Each air valve in a pipette controller slides in a bore of a moulded acetal block, and the bore's open rear end must be closed for good once the valve is in. Measured from the block's rear face, the bore is 6.6 mm wide at the mouth and 6.54 mm at 3 mm depth, in a round barrel 9.6 mm across; at full travel the valve's 4.8 mm head comes to 6 mm from that face. The closure holds air at up to 0.06 MPa, and any leak would let the liquid in the pipette drip; with two in each controller, 40,000 are needed a year.

Acetal is hard to glue, and a screwed plug would need a seal. The cap is therefore moulded in the same acetal as the block and welded in ultrasonically, so the two melt into one another.

A pilot of 6.5 mm enters first and centres the cap. Behind it, a step of 6.9 mm is 0.3 mm too large for the bore. Under vibration it melts its way in over 1.2 mm, until the 9 mm flange lands on the block. This leaves a continuous ring of weld. The air pushes with 0.06 x π/4 x 6.6² = 2.1 N on about π x 6.6 x 1.2 = 25 mm² of weld, or 0.08 MPa, so tightness matters here and strength does not.

The cap reaches 3 mm into the bore, which leaves 3 mm to the valve's head at full travel. It is cored out from inside, so flange and skirt are all 1.1 to 1.4 mm thick and shrink evenly. The flange stays 0.3 mm inside the barrel's edge.

CAD program (FreeCAD, mm):

```python
"""Valve cap. Shuts the pipette chamber. It is welded in ultrasonically: the pilot centres it, and the step of the shear joint melts into the bore."""

from math import radians, tan

import FreeCAD as App
import Part
from FreeCAD import Vector

RIB = 1.2
DRAFT = 0.6
SLOPE = tan(radians(DRAFT))
BARREL_R = 4.8
CHAMBER_D = 6.6
CAP_L = 3
CAP_PILOT_D, SHEAR_D, SHEAR_L = CHAMBER_D - 0.1, CHAMBER_D + 0.3, 1.2  # the cap's shear joint
STEP_L = 0.2


def post(d, z0, z1):
    """A round boss or core pin: d across at z0, and thicker by its draft at z1."""
    length = abs(z1 - z0)
    return Part.makeCone(d / 2, d / 2 + length * SLOPE, length, Vector(0, 0, z0), Vector(0, 0, z1 - z0))


cap = Part.makeCylinder(BARREL_R - 0.3, RIB)
shear = Part.makeCylinder(SHEAR_D / 2, SHEAR_L, Vector(0, 0, -SHEAR_L))
step = Part.makeCone(CAP_PILOT_D / 2, SHEAR_D / 2, STEP_L, Vector(0, 0, -SHEAR_L - STEP_L))
pilot = Part.makeCylinder(CAP_PILOT_D / 2, CAP_L - SHEAR_L - STEP_L, Vector(0, 0, -CAP_L))
cap = cap.multiFuse([shear, step, pilot]).removeSplitter()
cap = cap.cut(post(CHAMBER_D - 2 * RIB, 0, -CAP_L))

result = cap.removeSplitter()
Part.show(result)
```
